We need a frame that encloses the plugs and the circuit board at the back of a robot's base, 1,500 a year. Datum: the mounting face, with heights y from the floor, x from the middle and z to the rear.

It is screwed to the base through a 4 mm plate by four M6 at x ±86, y 59 and 255. A connector plate closes the rear with four M5 at x ±89, 73 and 237 up the plate. That plate leans 2.5° toward the base at its top; its plane meets z 48.5 at floor level.

On the plate's inside, a power connector reaches 16 mm in at y 102, and a board with sockets 19 mm in round y 203. Cable loops need 20 mm more. The room is 200 mm wide, from y 46 to 268. Both joints must keep out coolant jets (IP65). The box bears only its plugs and cables.

The box is an open frame, so it can be sand cast in A356 without a core: the sand of the opening draws out with the mould. The outside measures 194 × 218 mm, inside the room given, and the walls are about 7 mm thick.

The opening is 180 × 204 mm with its corners cut off. The metal left there takes all eight screws, so no separate bosses are needed. The M6 heads are sunk until 30 mm of grip remains, which puts them below the connector plate.

The rear face is milled in the leaning plane, and its M5 threads are square to it. At the power connector the depth is 48.5 − 102 × tan 2.5° = 44 mm, which leaves 28 mm for cables. At the board it is 39.6 mm, which leaves about 21. Both faces are milled flat for liquid gasket.

The part in FreeCAD (millimetres):

```python
"""Connection box."""

import FreeCAD as App
import Part
from FreeCAD import Vector

PITCH = {5: 0.8}  # ISO metric
CLEAR = {6: 6.6}  # ISO 273 medium


def mirrored(places):
    return [(u, side * v) for u, v in places for side in (1, -1)]


BOX_SCREWS = mirrored([(59, 86), (255, 86)])
BOX_DEPTH, BOX_LEAN, BOX_HALF, BOX_LOW, BOX_HIGH = 48.5, 2.5, 97, 48, 266  # its rear face leans, and the depth is that at floor level
BOX_PLAN = [(BOX_HALF, BOX_LOW, 6), (BOX_HALF, BOX_HIGH, 6), (-BOX_HALF, BOX_HIGH, 6), (-BOX_HALF, BOX_LOW, 6)]
BOX_OPENING = [(58, 55, 6), (90, 87, 6), (90, 227, 6), (58, 259, 6), (-58, 259, 6), (-90, 227, 6), (-90, 87, 6), (-58, 55, 6)]
LEAN = App.Placement(Vector(0, 0, BOX_DEPTH), App.Rotation(Vector(1, 0, 0), -BOX_LEAN))
BOX_GRIP = 30
BOX_THREADS = [(side * 89, level) for level in (73, 237) for side in (1, -1)]


def outline(level, points, inset=0.0):
    """A closed outline across Z. A third number rounds that corner; inset moves an anticlockwise outline inward."""
    up = Vector(0, 0, 1)
    runs = []
    for before, here, after in zip(points[-1:] + points[:-1], points, points[1:] + points[:1]):
        at = Vector(here[0], here[1], level)
        into = (at - Vector(before[0], before[1], level)).normalize().cross(up)
        out = (Vector(after[0], after[1], level) - at).normalize().cross(up)
        centre = at - (into + out) * (here[2] / (1 + into.dot(out)))
        radius = here[2] - inset
        middle = (into + out).normalize()
        runs.append([centre + way * radius for way in (into, middle, out)])
    edges = []
    for run, following in zip(runs, runs[1:] + runs[:1]):
        edges.append(Part.Arc(*run).toShape())
        edges.append(Part.LineSegment(run[-1], following[0]).toShape())
    return Part.Wire(edges)


def drafted(points, *steps):
    """A drafted solid through the outline at each (level, inset)."""
    return Part.makeLoft([outline(level, points, inset) for level, inset in steps], True, True)


blank = drafted(BOX_PLAN, (-2.5, 0), (BOX_DEPTH + 2.5, 1))
blank = blank.cut(drafted(BOX_OPENING, (-3, 1.5), (BOX_DEPTH + 3, 0)))

# BOX_BACK is the mounting face; BOX_FRONT is the rear face, which lies with its threads in the leaning plane
BOX_BACK = Part.makeBox(200, 227, 4, Vector(-100, 42, -4))
BOX_FRONT = Part.makeBox(200, 227, 22.5, Vector(-100, 42, 0)).transformed(LEAN.toMatrix())
box = blank.cut(BOX_BACK).cut(BOX_FRONT)

cuts = []
for z, y in BOX_SCREWS:
    cuts.append(Part.makeCylinder(11 / 2, 20, Vector(y, z, BOX_GRIP)))
    cuts.append(Part.makeCylinder(CLEAR[6] / 2, BOX_GRIP, Vector(y, z, 0)))

# M5 threads, 10 deep
drilled = 10 + 2 * PITCH[5]
core = 5 / 2 - PITCH[5] / 2
for x, y in BOX_THREADS:
    drill = Part.makeCylinder(core, drilled, Vector(x, y, -drilled))
    thread = Part.makeCylinder(5 / 2, 10, Vector(x, y, -10))
    cuts.append(drill.fuse(thread).transformed(LEAN.toMatrix()))

for cut in cuts:
    box = box.cut(cut)

result = box.removeSplitter()
Part.show(result)
```
